Please design the plate that closes the top of an ion pump's vacuum body and carries its inlet neck. We build 500 pumps a year.

Take the inlet axis and the top edge of the body's side walls as zero. Inside, the 3 mm stainless walls enclose a room 123.4 mm wide and 121.9 mm deep. A pocket 52.3 mm deep runs out to 175.5 mm on each side. Outer corners have a 10 mm radius, the four inward corners 13 mm. Pumping elements stand in the pockets up to 3.3 mm below the edge.

The neck has a foot 120 mm across and, below it, a spigot 111 mm across and 2 mm long. Elements are lowered through it. Above each pocket, a guide with a 40 mm wide stem rests on the plate and carries a 13 kg magnet yoke.

The plate bears 1 bar from above, plus about 1 kN from the blanked neck. It sees 450 °C bakes, and no trapped gap may face the vacuum.

The walls fix the outline, so what remains is how the plate meets them and how thick it is. It is laser cut from 4.76 mm 304L, stainless like the walls, so it welds to them and grows with them in a bake.

It enters the walls by 1 mm. That holds the sheet walls at their right spacing before welding, and still clears the elements by 2.3 mm. The remaining 3.76 mm stands above the walls' edge and forms an open corner, which can be fused right through so that no crevice is left inside.

Over a pocket the plate spans 52.3 mm. With its edges held, the stress is 0.5 x 0.1 MPa x (52.3/4.76)² = 6 MPa.

The neck's hole is 111.4 mm, 0.4 mm over the spigot, so the neck centres itself. In front and behind, 5.3 mm of plate remains, still more than the plate's thickness, and the 120 mm foot stays 1 mm inside the edge.

The part in build123d (millimetres):

```python
"""Body top. Z = 0 is its underside, 1 mm below the top edge of the walls."""

from build123d import *

PLATE_T = 4.76  # body top, floor, lugs and magnet frames
WALL_T, WALL_R = 3.04, 10  # body shells and yoke guides
COVER_T = 0.76
YOKE_X = 75  # the yokes' mouths
CUT_PLAY = 0.4
BOSS_L = 8
COVER_X = YOKE_X - 1.5
ROOM_X, ROOM_Y = COVER_X - COVER_T - BOSS_L, 64
POCKET_X, POCKET_Y = 178.5, 29.2  # the round corners stop the cathodes, and keep the anode 7 off the end wall
NECK_SPIGOT_D = 111


def make_body_floor():
    with BuildPart() as floor:
        with BuildSketch() as plan:
            Rectangle(2 * (ROOM_X - WALL_T), 2 * (ROOM_Y - WALL_T))
            Rectangle(2 * (POCKET_X - WALL_T), 2 * (POCKET_Y - WALL_T))
            corners = plan.vertices().sort_by_distance((0, 0, 0))
            fillet(corners[4:], WALL_R)
            fillet(plan.vertices().sort_by_distance((0, 0, 0))[:4], WALL_R + WALL_T)
        extrude(amount=PLATE_T)
    return floor.part


with BuildPart() as top:
    add(make_body_floor())
    Hole((NECK_SPIGOT_D + CUT_PLAY) / 2)

result = top.part
```
